To change the vanes of a dry vacuum pump, the user takes off the front wall of its chamber and puts it back with ordinary tools, and the chamber must then seal again with nothing to adjust. The wall meets a ground iron cylinder, 94 mm across with a 50 mm bore, and the iron rotor turns 0.04 mm behind it; seen from the front and measured from the bore's centre, the cylinder has M5 threads 39 mm up and at 41 mm radius, 30° below level on both sides, and its outlet pocket ends 11.5 mm left and 38 mm up. A silencer box, 31 to 62 mm up, seats on the front with M4 screws 11 mm either side at 49 mm up, and its hood hangs 16 mm back, toward bosses 4 mm behind the cylinder's face; vacuum reaches 85 kPa, and 3,000 are built a year.

Refitting without adjustment means metal on metal: the back is ground flat, and there is no gasket to alter the 0.04 mm gap. Cast iron matches the cylinder's growth. The part is sand cast, milled, ground and painted.

The disc is 8 mm thick. Under full vacuum it bows by about 0.7 × 0.085 × 25⁴ / (110,000 × 8³) = 0.0004 mm, a hundredth of the gap. The ribs are for cooling and stand upright, so warm air can rise.

The top bolt hole lies 2 mm further in than the others. With 0.25 mm of play round each bolt the cover fits one way only, and the 6.5 mm outlet hole always meets its pocket.

The silencer's pad is 16 mm high, which keeps the hood 4 mm off the bosses, and runs past the disc to 56 mm up to take the M4 threads. The lower bolt bosses are equally high, so all bolts are alike.

The model, in FreeCAD:

```python
"""Cover."""

import math
import FreeCAD as App
import Part
from FreeCAD import Vector

G18 = 9.73
PITCH = {4: 0.7, 5: 0.8, 6: 1, G18: 0.907}
HEAD_D = 94
COVER_T = 8
COVER_H = 16
BOLT_R = 41
BOLT_START = 90
RIB_PITCH = 12
OUTLET_AT, OUTLET_D = (-11.5, 38), 6.5
BOX_FROM = 31
PAD_W, PAD_TOP, BOX_SCREWS, BOX_THREAD = 37, 56, [(-11, 49), (11, 49)], 9.5


def polar(r, angle):
    return r * math.cos(math.radians(angle)), r * math.sin(math.radians(angle))


def three(r, start):
    return [polar(r, start + 120 * k) for k in range(3)]


def slot(x, y, r, z):
    """A slot along y, its end arcs centred on (x, -y) and (x, y)."""
    a, b = Vector(x + r, -y, z), Vector(x + r, y, z)
    c, d = Vector(x - r, y, z), Vector(x - r, -y, z)
    return Part.Wire([
        Part.LineSegment(a, b).toShape(),
        Part.Arc(b, Vector(x, y + r, z), c).toShape(),
        Part.LineSegment(c, d).toShape(),
        Part.Arc(d, Vector(x, -y - r, z), a).toShape(),
    ])


def rounded_rectangle(x, y0, y1, r, z):
    """A rounded rectangle, its corner arcs centred on (-x, y0) to (x, y1)."""
    s = r * math.sqrt(0.5)
    return Part.Wire([
        Part.LineSegment(Vector(-x, y0 - r, z), Vector(x, y0 - r, z)).toShape(),
        Part.Arc(Vector(x, y0 - r, z), Vector(x + s, y0 - s, z), Vector(x + r, y0, z)).toShape(),
        Part.LineSegment(Vector(x + r, y0, z), Vector(x + r, y1, z)).toShape(),
        Part.Arc(Vector(x + r, y1, z), Vector(x + s, y1 + s, z), Vector(x, y1 + r, z)).toShape(),
        Part.LineSegment(Vector(x, y1 + r, z), Vector(-x, y1 + r, z)).toShape(),
        Part.Arc(Vector(-x, y1 + r, z), Vector(-x - s, y1 + s, z), Vector(-x - r, y1, z)).toShape(),
        Part.LineSegment(Vector(-x - r, y1, z), Vector(-x - r, y0, z)).toShape(),
        Part.Arc(Vector(-x - r, y0, z), Vector(-x - s, y0 - s, z), Vector(-x, y0 - r, z)).toShape(),
    ])


def hole(x, y, d):
    return Part.makeCylinder(d / 2, COVER_H + 2, Vector(x, y, -1))


def tapped(x, y, d, depth):
    """A blind thread, drilled three pitches deeper."""
    drilled = depth + 3 * PITCH[d]
    return [
        Part.makeCylinder(d / 2, depth, Vector(x, y, COVER_H - depth)),
        Part.makeCylinder((d - PITCH[d]) / 2, drilled, Vector(x, y, COVER_H - drilled)),
    ]


BOLTS = [polar(BOLT_R - 2, BOLT_START), *three(BOLT_R, BOLT_START)[1:]]  # the top one lies further in, so that the cover fits one way only


def cover_casting(stock=0):
    part = Part.makeCone(HEAD_D / 2, HEAD_D / 2 - 0.3, COVER_T + stock, Vector(0, 0, -stock))
    part = part.makeFillet(1.2, [e for e in part.Edges if abs(e.CenterOfMass.z - COVER_T) < 1e-3])

    rib_top = COVER_H - 0.5
    rib_draft = (rib_top - COVER_T) * math.tan(math.radians(3))
    ribs = []
    for k in range(-3, 4):
        x = k * RIB_PITCH
        y = math.sqrt(BOLT_R ** 2 - x ** 2)
        ribs.append(Part.makeLoft([slot(x, y, 2.5, COVER_T), slot(x, y, 2.5 - rib_draft, rib_top)], True, True))
    part = part.multiFuse(ribs).removeSplitter()
    # feet of the ribs, without the long rim of the cover
    part = part.makeFillet(2, [e for e in part.Edges
                               if abs(e.CenterOfMass.z - COVER_T) < 1e-3 and e.Length < HEAD_D])
    part = part.makeFillet(1.2, [e for e in part.Edges if abs(e.CenterOfMass.z - rib_top) < 1e-3])

    # pad of the silencer
    pad_h = COVER_H + 2 * stock
    pad_draft = pad_h * math.tan(math.radians(1.5))
    x, y0, y1 = PAD_W / 2 - 3, BOX_FROM - 1 + 3, PAD_TOP - 3
    pad = Part.makeLoft([rounded_rectangle(x, y0, y1, 3, -stock),
                         rounded_rectangle(x, y0, y1, 3 - pad_draft, pad_h - stock)], True, True)

    boss_h = COVER_H - COVER_T / 2 + stock
    boss_draft = boss_h * math.tan(math.radians(2))
    bosses = [Part.makeCone(5.4, 5.4 - boss_draft, boss_h, Vector(x, y, COVER_T / 2)) for x, y in BOLTS[1:]]
    return part.multiFuse([pad] + bosses).removeSplitter()


holes = [hole(x, y, 5.5) for x, y in BOLTS]
holes.append(hole(*OUTLET_AT, OUTLET_D))
for x, y in BOX_SCREWS:
    holes += tapped(x, y, 4, BOX_THREAD)

result = cover_casting().cut(holes).removeSplitter()
Part.show(result)
```
